A gas stay of 150 N holds up the engine hood of a field robot, and this part anchors the stay's lower eye to the 10 mm steel deck. The eye is 20 mm across and 16 mm wide, turns on a 10 mm shoulder screw with an M8 thread 11 mm long, and has its centre 27 mm above the deck; as the hood opens, the stay swings from 65 degrees down to 13 degrees above the deck, in a plane just outboard of the part. Fully open, the hood leans forward past its hinges, and the stay, at the end of its stroke, keeps it from falling further. It lives in the engine bay's heat and dust, and 40 are made a year.

The open hood pulls harder than the gas pushes: an estimated 10 kg, centred some 230 mm ahead of the hinges, hangs on a stay that passes them at only 33 mm, which makes 10 x 9.81 x 230 / 33 = 684 N. That still bends and twists the plate with less than 25 MPa, so the screw sets the thickness rather than the stress: 10 mm of S355 gives the M8 thread a grip of 1.25 diameters, and the screw needs no nut behind it.

One flat plate does the job, laser-cut with its hole, tapped, and welded upright on the deck. Its foot is 48 mm long, for a good length of weld along the stay's pull, and it tapers to 28 mm at the top. The corners there have a 12 mm radius and leave 10 mm of steel round the hole at its narrowest.

The stay lies wholly beside the plate, so the plate's outline never limits the swing. At 27 mm up, the eye's rim passes 17 mm above the deck.

The part in CadQuery (millimetres):

```python
"""Stay lug, where it stands on the robot: X forward from the rear idlers' axis, Z up from the ground, the deck's top at z = 448. Y is measured from the plate's own middle."""

import cadquery as cq

STAY_FOOT = (1290, 475)
STAY_LUG_T = 10
DECK_Z = 448

x, z = STAY_FOOT

result = (
    cq.Workplane("XZ")
    .polyline([(x - 24, DECK_Z), (x + 24, DECK_Z), (x + 14, z + 14), (x - 14, z + 14)])
    .close()
    .moveTo(x, z)
    .circle(8 / 2)
    .extrude(STAY_LUG_T / 2, both=True)
    .edges("|Y")
    .edges(">Z")
    .fillet(12)
)
```
